This shaft carries the whole rotor of a turbomolecular pump at 60,000 rpm, in vacuum; 1,500 are needed a year. From its inlet end, three brittle magnet rings (34 × 28 × 4 mm) and a 3 mm keeper fill the first 15 mm around a fixed 27 mm post that reaches in 17 mm, a 6 mm safety pin is pressed in on the axis from 18 to 29 mm, and ten aluminium discs and a hub, bored 24 H7, fill 22 to 98.5 mm, the first blades starting at 46 mm diameter. A motor magnet of 12 mm bore follows at 116 to 134 mm, then an 8 mm bearing at 148 to 155 mm, clamped by an M6 nut with an 8 mm pilot; oil creeping from the bearing must be thrown into a felt at 141.5 to 144 mm, and the inlet end needs places for M3 balance screws.

Discs and magnets must stay tight at full speed, so the fits decide most of this part. It is turned from 7075-T6, which is strong and grows with heat like the aluminium discs.

- **Magnet cup:** a free magnet ring would bear about 8,400 × 97² = 80 MPa of tension, too much for brittle material. The 46 mm head therefore surrounds the rings with 6 mm of metal, bored 0.08 mm under their size to squeeze them.
- **Disc seat:** it is 24.08 mm, +0.021/0. With H7 bores the interference is at least 0.059 mm at rest. The head's shoulder locates the pack.
- **Steps:** diameters fall from 24 to 17, 12 and 8 mm, so everything behind the head slides on from the motor end.
- **Journal:** at 8.002 mm it presses lightly into the bearing, and it runs on 3 mm to centre the nut.
- **Oil:** a groove at 141 to 143 mm has a sharp edge that throws creeping oil into the felt.
- **Balance:** twelve M3 holes ring the cup.

The part in FreeCAD (millimetres):

```python
"""Shaft."""

import math
import FreeCAD as App
import Part
from FreeCAD import Vector

EDGE = 0.5  # usual chamfer
SLIP = 0.06
JOURNAL_FIT = 0.002
SHRINK = 0.08  # at full speed the discs still grip all along their bores, and the rotor's brittle magnets bear next to no tension
M3 = 3
INLET = dict(count=1, pitch=13, root_d=46)
MIDDLE = dict(count=2, pitch=9, root_d=56)
OUTLET = dict(count=7, pitch=5.5, root_d=76)
STAGES = [s for s in (INLET, MIDDLE, OUTLET) for _ in range(s["count"])]
DISC_BORE = 24
ROW_GAP = 1
HOUSING_L = 112
STACK_Z = 36
DRAG_Z = STACK_Z + sum(s["pitch"] for s in STAGES)
BODY_L = 34
BASE_Z = HOUSING_L + BODY_L
RELIEF = 2
MOTOR_SEAT = 1
WINDING_ROOM = 10.5
BEARING_BORE = 8
BEARING_W = 7
DAMPER_T = 2
SEAT_Z = 15
PIN_HOLE_D = 3
MAGNETS = 3
MAGNET_T = 4
OUTER_MAGNET_D = 34
SHAFT_Z = 15
KEEPER_L = 3
KEEPER_BORE = 30
PIN_D = 6
PIN_L = 19
PIN_Z = 25
DRUM_WEB = 7
CORE_L = 14
ARMATURE_D, ARMATURE_BORE, ARMATURE_L = 17, 12, 18
CORE_Z = BASE_Z + MOTOR_SEAT - CORE_L
ARMATURE_Z = CORE_Z + (CORE_L - ARMATURE_L) / 2
BEARING_Z = BASE_Z + SEAT_Z + DAMPER_T
HEAD_D, HEAD_L = INLET["root_d"], STACK_Z + ROW_GAP - SHAFT_Z
CUP_L = KEEPER_L + MAGNETS * MAGNET_T
CUP_FLOOR, PIN_FLOOR = CUP_L + 3, PIN_Z + PIN_L + 2 - SHAFT_Z
PACK_END, MOTOR_STEP, JOURNAL = DRAG_Z + ROW_GAP + DRUM_WEB + 8 - SHAFT_Z, ARMATURE_Z - SHAFT_Z, BEARING_Z - SHAFT_Z
NUT_PILOT = 3.5  # the journal runs on into the oil nut, and centres it
STUD_D, STUD, STUD_L = 6, JOURNAL + BEARING_W + NUT_PILOT - EDGE, 10.5  # M6
SHAFT_L = STUD + STUD_L
STUD_RELIEF = (STUD_D - 1.4, STUD_D, STUD, RELIEF)
SLINGER = (ARMATURE_BORE - 1.5, ARMATURE_BORE, BASE_Z + WINDING_ROOM - EDGE - SHAFT_Z, RELIEF)  # its edge throws creeping oil into the catch felt
SHAFT_OUT = [(HEAD_D, 0, EDGE), (HEAD_D, HEAD_L, EDGE), (DISC_BORE + SHRINK, HEAD_L), (DISC_BORE + SHRINK, PACK_END, 1),
             (ARMATURE_D, PACK_END), (ARMATURE_D, MOTOR_STEP), (ARMATURE_BORE - SLIP, MOTOR_STEP), (ARMATURE_BORE - SLIP, JOURNAL, 0.3),
             (BEARING_BORE + JOURNAL_FIT, JOURNAL), (BEARING_BORE + JOURNAL_FIT, STUD, 0.3), (STUD_D, STUD), (STUD_D, SHAFT_L, 0.7)]
SHAFT_IN = [(OUTER_MAGNET_D - SHRINK, 0, 0.3), (OUTER_MAGNET_D - SHRINK, CUP_L), (KEEPER_BORE, CUP_L), (KEEPER_BORE, CUP_FLOOR),
            (PIN_D, CUP_FLOOR), (PIN_D, PIN_FLOOR), (0, PIN_FLOOR), (0, SHAFT_L)]


def polar(radius, count, start=0):
    """Points evenly spaced on a circle about the axis."""
    angles = [math.radians(start + i * 360 / count) for i in range(count)]
    return [Vector(radius * math.cos(a), radius * math.sin(a), 0) for a in angles]


HEAD_BALANCE = polar(20, 12)
BALANCE_TAP, BALANCE_CORE, BALANCE_DEPTH, POINT = 4.5, 2.5, 5.5, 0.3  # a drill's point is so long for each mm across
BALANCE_HOLE = [(M3, 0), (M3, BALANCE_TAP), (BALANCE_CORE, BALANCE_TAP), (BALANCE_CORE, BALANCE_DEPTH), (0, BALANCE_DEPTH + POINT * BALANCE_CORE)]
HEAD_PINS = polar(20, 2, 15)  # a pin spanner holds the shaft against the oil nut


def turned(outside, inside):
    """The solid of revolution between two contours."""
    corners = outside + inside[::-1]
    points = []
    for i, (d, z, *size) in enumerate(corners):
        corner = Vector(d / 2, 0, z)
        if size:
            for near in (corners[i - 1], corners[(i + 1) % len(corners)]):
                along = Vector(near[0] / 2, 0, near[1]) - corner
                along.normalize()
                points.append(corner + along * size[0])
        else:
            points.append(corner)
    section = Part.Face(Part.makePolygon(points + points[:1]))
    return section.revolve(Vector(0, 0, 0), Vector(0, 0, 1), 360)


def groove(root, mouth, z, width):
    return turned([(mouth, z), (mouth, z + width)], [(root, z), (root, z + width)])


hole = turned(BALANCE_HOLE, [(0, 0)])
shaft = turned(SHAFT_OUT, SHAFT_IN)
shaft = shaft.cut([groove(*STUD_RELIEF), groove(*SLINGER)])
shaft = shaft.cut([hole.translated(p) for p in HEAD_BALANCE])
shaft = shaft.cut([Part.makeCylinder(PIN_HOLE_D / 2, KEEPER_L, p) for p in HEAD_PINS])

result = shaft.removeSplitter()
Part.show(result)
```
